Behind the front panel of a rack-mount RF generator we need a wall that closes the case, ties its sides together and carries the lamp board. It works indoors at 5 to 35 °C.

Take x from the middle of the case, to the right seen from behind, and z from its lower edge. The wall's front face is flush with the case's front end, and the front panel lies flat against it.

- Side panels: inner faces at x ±213.5, fixings at z 29.5 and 119.5. Their 1.5 mm thick lips lie against both covers, run to the case's front end and reach in to x ±199.
- Covers: inner faces at z 1.5 and 147.5, fixings at x ±70. Side and cover fixings lie 10 mm behind the front face.
- Partition: a tab behind the wall with M3 threads at x 46, z 100.5 and 131.5.
- Front panel: a field of 4.5 mm air holes, 324.5 x 34.5 mm, centred on x 0, z 31.5, and eight 5.5 mm lamp holes at x −135.5 and −100.5, z 79, 89, 99 and 109.
- Lamp board: M3 fixings 60 x 50 mm apart round x −118, z 94, 6.5 mm behind the wall.

Yearly need: 300.

The wall carries little weight, but it must let air and light through and still join both sides, both covers and the partition. Punched and folded 1.5 mm steel does that without dedicated tools, and its zinc plating keeps the joints conductive.

It is a shallow pan. All four edges turn back 16 mm, and eight drawn collars in them take the M3 screws of sides and covers.

For the air there is one plain opening, 330 x 40 mm. The front panel's 4.5 mm holes already keep fingers out, and a second set of holes behind them would cover part of each one unless both lined up exactly. The opening clears the panel's field by 2.75 mm on every side.

The lamp holes are 6 mm, so their edges stay hidden behind the panel's 5.5 mm holes. Four 4.2 mm holes hold pressed-in standoffs for the lamp board. The two partition screws are countersunk, because a raised head would hold the front panel off the wall.

CAD program (build123d, mm):

```python
"""Front wall. The origin is the middle of the case's lower rear edge; y runs forward, and the wall's front face lies in y = 450."""

from build123d import *

RIGHT, FRONT, UP = Vector(1, 0, 0), Vector(0, 1, 0), Vector(0, 0, 1)
LEFT, REAR, DOWN = -RIGHT, -FRONT, -UP
CUT = Mode.SUBTRACT


def seats(out, points):
    """Places whose z axis points along out."""
    return [Plane(tuple(point), z_dir=out).location for point in points]


def on_rear(x, z, proud=0):
    return Plane.XZ.location * Pos(x, z, proud)


def corners(place, dx, dy, z=0):
    return [place * Pos(i * dx / 2, j * dy / 2, z) for i in (-1, 1) for j in (-1, 1)]


def pair(place, dx, dy, z=0):
    return [place * Pos(i * dx / 2, i * dy / 2, z) for i in (-1, 1)]


def raised(places, z):
    return [place * Pos(0, 0, z) for place in places]


T = 1.5
BEND, LIP, INSET = 2 * T, 16, 10  # from a corner to the end of its bend, its flange and its screws
COLLAR = 1.3  # a collar gives 2.8 of M3 thread, more than a nut: the screw breaks first
COUNTERSINK = 6.3
SUNK_HOLE = 4.1
STANDOFF_D = 4.2
STANDOFF_H = 8
BOARD_T = 1.6
BOARD_RIM = 5
WIDTH, HEIGHT = 430, 149
DEPTH = 450
SIDE_X, INNER_X, MID_Z = WIDTH / 2, WIDTH / 2 - T, HEIGHT / 2
END_LIP_X = 198
END_LIP_H = 134
VENT_PITCH = 10
VENT_COLUMNS = 33
VENT_ROWS = 4
VENT_Z = 31.5
LAMP_X = -118
LAMP_Z = 94
LAMP_GRID = (35, 10, 2, 4)
WALL_SCREW_PITCH = 45
FLOOR_Z = 8
DECK_Z = 98.5
DECK_Y = 250
WALL_TAB_Z = 116
WALL_SCREW_X = 46
OUTPUT_SIZE, DRIVER_SIZE, CONTROL_SIZE, LAMP_SIZE, FUSE_SIZE = (84, 210), (84, 90), (110, 90), (70, 60), (36, 90)
LAMPS = on_rear(LAMP_X, LAMP_Z, STANDOFF_H + BOARD_T - DEPTH) * Rot(0, 180, 0)
FUSES = Pos(-5, 78, FLOOR_Z - T + STANDOFF_H) * Rot(0, 0, 90)
OUTPUT, DRIVER, CONTROL = (Pos(x, y, DECK_Z - T + STANDOFF_H) for x, y in ((-153, 230), (-43, 165), (-43, 295)))
COVERS = [Pos(0, DEPTH / 2, 0) * Rot(0, 180, 0), Pos(0, DEPTH / 2, HEIGHT)]


def board_holes(place, size, z=0):
    return corners(place, size[0] - 2 * BOARD_RIM, size[1] - 2 * BOARD_RIM, z)


def side_seats(k, spots):
    return seats(RIGHT * k, [(k * SIDE_X, y, z) for y, z in spots])


COVER_HOLES = [*GridLocations(WIDTH - 2 * INSET, 130, 2, 4), *GridLocations(140, DEPTH - 2 * INSET, 2, 2)]
COVER_SCREWS = [cover * at for cover in COVERS for at in COVER_HOLES]
END_SPOTS = [(y, MID_Z + k * WALL_SCREW_PITCH) for y in (INSET, DEPTH - INSET) for k in (-1, 1)]
FLOOR_SPOTS = [(y, FLOOR_Z - T + INSET) for y in (45, 165, 285, 405)]
DECK_SPOTS = [(DECK_Y + dy, DECK_Z - INSET) for dy in (-120, 0, 120)]
LEFT_SCREWS, RIGHT_SCREWS = side_seats(-1, END_SPOTS + FLOOR_SPOTS + DECK_SPOTS), side_seats(1, END_SPOTS + FLOOR_SPOTS)
SIDE_SCREWS = LEFT_SCREWS + RIGHT_SCREWS
WALL_REAR_SCREWS = pair(on_rear(WALL_SCREW_X, WALL_TAB_Z), 0, 31)
WALL_FRONT_SCREWS = seats(FRONT, [at.position + FRONT * DEPTH for at in WALL_REAR_SCREWS])
LID_POSTS = board_holes(OUTPUT, OUTPUT_SIZE, BOARD_T) + board_holes(DRIVER, DRIVER_SIZE, BOARD_T)
CONTROL_SCREWS, FUSE_SCREWS = board_holes(CONTROL, CONTROL_SIZE, BOARD_T), board_holes(FUSES, FUSE_SIZE, BOARD_T)
LAMP_SCREWS = board_holes(LAMPS * Rot(180, 0, 0), LAMP_SIZE)
FLOOR_STANDOFFS, DECK_STANDOFFS, LAMP_STANDOFFS = (
    raised(heads, -BOARD_T - STANDOFF_H) for heads in (FUSE_SCREWS, LID_POSTS + CONTROL_SCREWS, LAMP_SCREWS))


def flange(corner, web, way, length, leg=LIP, t=T):
    """A right-angle bend and its leg. From the middle of the outer corner the sheet lies along web, the leg along way."""
    with BuildSketch(Plane(corner, x_dir=web, z_dir=web.cross(way))) as section:
        with Locations((2 * t, 2 * t)):
            Circle(2 * t)
            Circle(t, mode=CUT)
        Rectangle(2 * t, 2 * t, align=Align.MIN, mode=Mode.INTERSECT)
        with Locations((0, 2 * t)):
            Rectangle(t, leg - 2 * t, align=Align.MIN)
    extrude(section.sketch, length / 2, both=True)


def rounds(*steps, mode=Mode.ADD):
    """Cylinders on the z axis: (diameter, from, to)."""
    for d, low, high in steps:
        with Locations((0, 0, (low + high) / 2)):
            Cylinder(d / 2, high - low, mode=mode)


def holes(places, d, depth=T):
    with Locations(*places):
        rounds((d, -depth, 0), mode=CUT)


def countersinks(places):
    with Locations(*places):
        CounterSinkHole(SUNK_HOLE / 2, COUNTERSINK / 2, T, 90)


def collars(sheet, screws):
    """Drawn collars, tapped M3, for those screws that meet this sheet one thickness under their heads."""
    met = [at for at in raised(screws, -T) if sheet.part.is_inside((at * Pos(0, 0, -T / 2)).position)]
    with Locations(*met):
        rounds((3 + T, -T - COLLAR, -T))
    holes(met, 3, T + COLLAR)


def end_wall(y, inward, top_from):
    """A pan that closes one end of the case."""
    with Locations(Vector(0, y, MID_Z) + inward * T / 2):
        Box(2 * (INNER_X - BEND), T, HEIGHT - 2 * (T + BEND))
    flange((0, y, T), UP, inward, 2 * END_LIP_X)
    flange(((top_from + END_LIP_X) / 2, y, HEIGHT - T), DOWN, inward, END_LIP_X - top_from)
    for k in (-1, 1):
        flange((k * INNER_X, y, MID_Z), LEFT * k, inward, END_LIP_H)


with BuildPart() as wall:
    end_wall(DEPTH, REAR, top_from=-END_LIP_X)
    with BuildSketch(Plane.XZ.offset(-DEPTH)):
        with Locations((0, VENT_Z)):
            Rectangle(VENT_COLUMNS * VENT_PITCH, VENT_ROWS * VENT_PITCH)
        with Locations((LAMP_X, LAMP_Z)), GridLocations(*LAMP_GRID):
            Circle(3)
    extrude(amount=T, mode=CUT)
    holes(raised(LAMP_STANDOFFS, T), STANDOFF_D)
    countersinks(WALL_FRONT_SCREWS)
    collars(wall, COVER_SCREWS + SIDE_SCREWS)

result = wall.part
```
